The front of a 2U rack power unit (3,000 a year) closes a body 444 wide and 88 high, carries only its own fittings and finger and plug forces, and must let air for 30 W drift in while keeping fingers out. In mm from the body's bottom centre, M3 screws hold it at (0/±215.5, 6.4/81.6), and two rocker breakers, 18.4×32.4, show at (−181.2/−136.6, 40.2) with M3 screws 21.3 above and below. A display under a 48×64 film at (0, 45.5) shows figures over 36.8×12.4 at (−3.7, 61.2) and 14.1×9.3 at (−3.4, 28), 1.8 lamps at (−19.9/−13.4/−0.5/6/12.5, 47.4) and 5.5 buttons at (19.6, 31.8/45.9), and hangs on 4.2 posts at (±20, 18/73); a pull-out card 56 wide at height 53.1, with sockets within 50×26 at (168.5, 61.2), is screwed M3 at (130.7, 51.5) and (206.3, 70.9), and a DE-9 sits at (172, 36.1). The body's earth lead ends in a ring lug on an M5 stud behind the panel at (130.5, 20).

With little weight to carry, this can be a flat sheet of 1 mm steel, turret-punched and powder coated, with no folds at all. It is 86 mm high, 1 mm short of the body at top and bottom.

The space left between breakers, display and card becomes two honeycomb vents of 19 rows, with 18 and 23 holes a row. The holes are 3 mm across flats at 4.08 mm pitch, so the webs stay just wider than the sheet is thick. Together they open 779 × 7.8 mm² = 61 cm², and no finger passes.

The card's opening is 52 × 28 mm for its sockets, with a slot 58 × 9 mm low down for the wider board. The board therefore fits one way up only. The card's two screws would find only two turns of thread in 1 mm, so their holes are drawn into collars and tapped 2.1 mm deep. The six edge screws are countersunk to lie flush.

Powder coat insulates, so those screws can't be relied on to earth the panel, which people touch and which holds 230 V breakers. An M5 × 10 stud is therefore welded to its back at (130.5, 20) before coating, and masked so that the lug meets bare metal. The stud is a bought piece and isn't in the model below.

The model, in CadQuery:

```python
"""Front panel. Drawn flat: x across, y up, the face at z = 0."""

from math import cos, radians, sin
import cadquery as cq

WIDTH, HEIGHT = 444, 88
MID = HEIGHT / 2
T = 1
PANEL_H = 86
SCREW_X, SCREW_DZ = 215.5, 37.6
LOW_Z, TOP_Z = MID - SCREW_DZ, MID + SCREW_DZ
PANEL_SCREWS = [(x, z) for x in (-SCREW_X, 0, SCREW_X) for z in (LOW_Z, TOP_Z)]
SINK_M3 = (5.9, 4.5)
M3_CLEAR = 3.4
COLLAR_H = 1.1
STANDOFF_D = 4.2
VENT_AF, VENT_PITCH, VENT_ROWS, VENT_Z = 3, 4.08, 19, 44.8
VENT_RISE = VENT_PITCH * sin(radians(60))
FRONT_VENTS = [(-32.8, -1, 18), (32.8, 1, 23)]
BREAKER_X, BREAKER_Z, BREAKER_SCREW = (-181.2, -136.6), 40.2, 21.3
BREAKER_CUT = (19, 33)
DISPLAY_Z = 45.5
BIG_DIGITS = [(-17.6 + 13.9 * i, 15.7) for i in range(3)]
LAMPS = [(x, 1.9) for x in (-19.9, -13.4, -0.5, 6, 12.5)]
BUTTONS = [(19.6, 0.4), (19.6, -13.7)]
BUTTON_HOLE = 6.4
DISPLAY_CUTS = [(BIG_DIGITS[1], (38.6, 13.8)), ((-3.4, -17.5), (16, 10.8))]  # in the steel
LAMP_HOLE = 2.5
DISPLAY_HOLES = [(x, z) for x in (-20, 20) for z in (-27.5, 27.5)]
CARD_X = 168.5
CARD_Z = 61.2
LUGS = [(-37.8, -9.7), (37.8, 9.7)]
CARD_TOP = -7.3
PCB_T = 1.6
CARD_MID = CARD_Z + CARD_TOP - PCB_T / 2
BAY = [((CARD_X, CARD_Z), (52, 28)), ((CARD_X, CARD_MID), (58, 9))]  # only its low slot passes the board: one way up
DSUB_X, DSUB_Z, POST_DX, DSUB_CUT, DSUB_R = 172, 36.1, 12.5, (19.6, 11.6), 3.5


def vent_holes(x0, way, columns):
    return [(x0 + way * VENT_PITCH * (i - j % 2 / 2), VENT_Z + VENT_RISE * (j - VENT_ROWS // 2))
            for j in range(VENT_ROWS) for i in range(columns)]


def tapped(part, places, t=T):
    """Extruded collars, tapped M3, behind the places."""
    collars = cq.Workplane("XY").pushPoints(places).circle((3 + t) / 2).extrude(-(t + COLLAR_H))
    return part.union(collars).pushPoints(places).hole(3)


def vented(part, vents, af=VENT_AF):
    punch = (
        cq.Workplane("XY")
        .polygon(6, af / cos(radians(30)))
        .extrude(2 * T, both=True)
        .rotate((0, 0, 0), (0, 0, 1), 90)
        .val()
    )
    places = [at for vent in vents for at in vent_holes(*vent)]
    punches = cq.Workplane("XY").pushPoints(places).eachpoint(lambda loc: punch.moved(loc))
    return part.cut(punches, clean=False)


panel = (
    cq.Workplane("XY")
    .moveTo(0, MID)
    .rect(WIDTH, PANEL_H)
    .extrude(-T)
    .pushPoints([(x, BREAKER_Z) for x in BREAKER_X])
    .rect(*BREAKER_CUT)
    .cutThruAll()
    .pushPoints([(x, BREAKER_Z + dz) for x in BREAKER_X for dz in (-BREAKER_SCREW, BREAKER_SCREW)])
    .hole(M3_CLEAR)
)

for (x, z), size in DISPLAY_CUTS:
    panel = panel.pushPoints([(x, DISPLAY_Z + z)]).rect(*size).cutThruAll()
for d, places in ((LAMP_HOLE, LAMPS), (BUTTON_HOLE, BUTTONS), (STANDOFF_D, DISPLAY_HOLES)):
    panel = panel.pushPoints([(x, DISPLAY_Z + z) for x, z in places]).hole(d)

for at, size in BAY:
    panel = panel.pushPoints([at]).rect(*size).cutThruAll()

dsub = (
    cq.Workplane("XY", origin=(DSUB_X, DSUB_Z, 0))
    .rect(*DSUB_CUT)
    .extrude(2 * T, both=True)
    .edges("|Z")
    .fillet(DSUB_R)
)
panel = (
    panel.cut(dsub)
    .pushPoints([(DSUB_X - POST_DX, DSUB_Z), (DSUB_X + POST_DX, DSUB_Z)])
    .hole(M3_CLEAR)
)

mouth, hole = SINK_M3
panel = panel.pushPoints(PANEL_SCREWS).cskHole(hole, mouth, 90)

result = vented(tapped(panel, [(CARD_X + x, CARD_Z + z) for x, z in LUGS]), FRONT_VENTS)
```
